A finished coffee kiosk of up to 970 kg is lifted by slings from four M16 eye bolts, one in each corner of its welded roof frame; if only two slings bear, each eye takes 4.8 kN upward and, with the slings at 45°, as much toward the kiosk's middle. This part holds one eye, whose axis lies 65 mm from the inner face of the side member and 100 mm from that of the front or rear member, both steel hollow sections 45 mm high with 3 mm walls. Its top must be flush with the frame for a roof sheet, and a ceiling panel's edge runs along the side member 17 mm below that level. At four to a kiosk, that makes 240 a year.

The tube walls can't hold the eye: 3 mm gives M16 one and a half turns. So a plate fills the frame's corner, welded along both members, over 152 mm on the side and 122 on the other.

It is S235, 15 mm thick, cut by laser. That gives seven turns of thread and leaves 2 mm over the ceiling's edge. If the side weld carried everything, the plate would bend with 4,800 × 65 = 312 N m. Over 152 mm that is 312,000 / (152 × 15² / 6) = 55 MPa. The slings' inward pull acts above the plate and bends it the other way, so it relieves this. An 8 mm plate would see about 190 MPa and have only four turns.

The eye's hole is drilled and tapped in a jig, as a laser can't cut the thread. The free inner corner is rounded to 40 mm. The plate has no top or bottom, so turning it over suits the opposite hand.

The model, in CadQuery:

```python
"""Lifting plate."""

import cadquery as cq

HALF_W = 950
HALF_D = 750
RIM_W = 50
LIFTING_PLATE, LIFTING_PLATE_T, EYE_AT = (130, 160), 15, (835, 600)  # width, length and thickness; the eye's place is measured from the kiosk's middle


def make_lifting_plate():
    """It fills a corner of the roof frame; the origin lies under the eye."""
    x, y = HALF_W - RIM_W - EYE_AT[0], HALF_D - RIM_W - EYE_AT[1]
    return (
        cq.Workplane("XY", origin=(x - LIFTING_PLATE[0], y - LIFTING_PLATE[1], 0))
        .box(*LIFTING_PLATE, LIFTING_PLATE_T, centered=False)
        .edges("|Z and <X and <Y")
        .fillet(40)
        .edges("|Z and >X and >Y")
        .fillet(8)
        .faces(">Z")
        .workplane(origin=(0, 0, 0))
        .hole(16)
    )


result = make_lifting_plate()
```
